For a welding table with independent jaws, design the body that carries one jaw. Heights are from the table's face; x is radial, from the body's middle.

Two T-slots run along x, 90 mm apart, with M16 T-nuts that can each be drawn to 110 kN. The jaw slides along x. It is 43.9 wide with a foot 55.6 wide and 9.9 high, its sole at 50.05 and its work seat at 70. A nut under it, 36 long, 44 wide and up to 49.5 high, travels 24 mm each way and must stop there. Its screw lies at a height of 27, between two bushes with M36 × 1.5 threads and 40 mm heads; the bushes' inner faces are at x = ±42, their outer ends at ±58.

The work pushes outward with 49 kN at a height of 97. Spatter and dust. 240 a year.

The body must not slide along its slots. Four M16 screws hold 4 × 110 × 0.15 = 66 kN against 49; two would hold 33. They stand 84 mm apart along the slots. Tipping is no danger: 49 × 0.097 = 4.8 kN m against 440 × 0.06 = 26 kN m of clamping.

Ductile iron is strong enough and slides well against a steel jaw. The body is milled from a block of 120 by 118 by 70 mm.

A T-guide at 50 mm takes the jaw, with lips 10 mm thick over its foot. Below it a pocket, 84 by 45 mm, holds the nut; 36 + 2 × 24 = 84, so its ends are the stops. The bushes screw in from both ends, with their heads sunk.

The holding screws sit in 28 mm counterbores, on 35 mm of iron. The flanks slope in above 30 mm. A keyway of 14 by 5 mm crosses the underside. The table has no groove for a key, so it adds no hold: along the slots, friction alone keeps the body in place.

The model, in CadQuery:

```python
"""Jaw body."""

import cadquery as cq

SLOT_PITCH = 90
BODY_L, BODY_W, BODY_TOP_W, BODY_H, BODY_SKIRT = 120, 118, 72, 70, 30
BODY_BOLT_PITCH, BODY_SINK_D, BODY_SINK_Z = 84, 28, 35
BODY_KEYWAY_W, BODY_KEYWAY_H = 14, 5
GUIDE_W = 44
GUIDE_FOOT_W = 56
GUIDE_Z = 50
GUIDE_FOOT_H = 10
JAW_SCREW_Z = 27
JAW_BUSH_D = 36
JAW_BUSH_L = 16
JAW_BUSH_SINK_D = 41
JAW_BUSH_SHANK = 11
POCKET_L, POCKET_W, POCKET_R = 84, 45, 9
JAW_BUSH_SEAT = POCKET_L / 2 + JAW_BUSH_SHANK
CLEARANCE = {4: 4.5, 5: 5.5, 6: 6.6, 8: 9, 10: 11, 12: 13.5, 16: 17.5}
UP = (True, True, False)


def square_of(width, height=None, centre=(0, 0)):
    return [(centre[0] + i * width / 2, centre[1] + j * (height or width) / 2) for i in (-1, 1) for j in (-1, 1)]


BODY_BOLTS = square_of(BODY_BOLT_PITCH, SLOT_PITCH)

BODY_FLANK = [(BODY_W / 2, 0), (BODY_W / 2, BODY_SKIRT), (BODY_TOP_W / 2, BODY_H)]

guide_plane = cq.Workplane("XY", origin=(0, 0, GUIDE_Z))
guide = guide_plane.box(BODY_L, GUIDE_W, BODY_H, centered=UP)
guide_foot = guide_plane.box(BODY_L, GUIDE_FOOT_W, GUIDE_FOOT_H, centered=UP)

# room for the nut
pocket = cq.Workplane("XY").box(POCKET_L, POCKET_W, GUIDE_Z, centered=UP).edges("|Z").fillet(POCKET_R)

body = (
    cq.Workplane("YZ")
    .polyline(BODY_FLANK + [(-y, z) for y, z in BODY_FLANK[::-1]])
    .close()
    .moveTo(0, JAW_SCREW_Z)
    .circle(JAW_BUSH_D / 2)
    .extrude(BODY_L / 2, both=True)
    .cut(guide)
    .cut(guide_foot)
    .cut(pocket)
)

for s in (-1, 1):
    body = body.cut(
        cq.Workplane("YZ", origin=(s * JAW_BUSH_SEAT, 0, JAW_SCREW_Z))
        .circle(JAW_BUSH_SINK_D / 2)
        .extrude(s * JAW_BUSH_L)
    )

body = body.cut(cq.Workplane("XY").box(BODY_KEYWAY_W, BODY_W, BODY_KEYWAY_H, centered=UP))

bolts = cq.Workplane("XY", origin=(0, 0, BODY_SINK_Z)).pushPoints(BODY_BOLTS)
body = (
    body
    .cut(bolts.circle(BODY_SINK_D / 2).extrude(BODY_H))
    .cut(
        cq.Workplane("XY")
        .pushPoints(BODY_BOLTS)
        .circle(CLEARANCE[16] / 2)
        .extrude(BODY_SINK_Z)
    )
)

result = body
```
